A drone's satellite receiver, which also holds its compass, has to stand above the hull's upper plate.

- Receiver: 44 mm across, 14 mm high, 40 g, with two M3 threads in its underside, 16 mm apart. Its screws come from below.
- Plate: two M3 threads, 58 mm apart, on the same line and centred under the receiver.
- The hull's skin leaves 33 mm above the plate, at the receiver's front edge.
- Screwdriver access to the plate's screws with the receiver already fitted.
- Nothing magnetic near the compass.
- Vibration from the rotors.

We need 100 a year.

The receiver is screwed from below, so it needs a raised shelf with room for screw heads, and feet that reach past its edge. A hat section in one strip of sheet does that with four bends. I use 1.5 mm 5052, which is non-magnetic and bends cleanly at 1.5 mm inside radius.

The top stands 14 mm above the plate. With the 14 mm receiver that makes 28, which leaves 5 mm under the skin. The strip is 26 mm wide.

The upright walls are 40 mm apart from middle to middle, which leaves 38.5 mm between them, and the feet reach out to 35 mm from the centre. Their holes, at 29 mm, lie outside the receiver's 22 mm radius, so a screwdriver passes straight down beside it. All four holes are 3.4 mm. The receiver is fitted first, while its screws are still in reach.

CAD program (build123d, mm):

```python
"""Antenna bracket."""

from build123d import *

CLEAR = {2: 2.4, 2.5: 2.9, 3: 3.4, 4: 4.5, 5: 5.5}
SHEET, BEND_R = 1.5, 1.5
FLANGE = 15
GNSS_RISE = 14
GNSS_HALF = 20
GNSS_SCREW = 8
GNSS_FOOT_Y = 29
CUT = Mode.SUBTRACT


def grid(xs, ys):
    return [(x, y) for x in xs for y in ys]


def both(v):
    return v, -v


def bores(d, points, z0, z1):
    """Upright holes from one height to another."""
    with BuildSketch(Plane.XY.offset(min(z0, z1))) as s, Locations(*points):
        Circle(d / 2)
    extrude(s.sketch, abs(z1 - z0), mode=CUT)


def folded(points):
    """The section of a bent sheet, from the corners of its middle line."""
    with BuildSketch() as s:
        with BuildLine():
            FilletPolyline(*points, radius=BEND_R + SHEET / 2)
        trace(line_width=SHEET)
    return s.sketch


def hat(half, floor, top, flange):
    """The middle line of a U with a flange turned out at each side."""
    side = [(half + flange, top), (half, top), (half, floor)]
    return [(-a, z) for a, z in side] + side[::-1]


GNSS_BRACKET_W = 26

with BuildPart() as p:
    extrude(Plane.YZ * folded(hat(GNSS_HALF, GNSS_RISE - SHEET / 2, SHEET / 2, FLANGE)), GNSS_BRACKET_W / 2, both=True)
    bores(CLEAR[3], grid([0], both(GNSS_FOOT_Y) + both(GNSS_SCREW)), 0, GNSS_RISE)

result = p.part
```
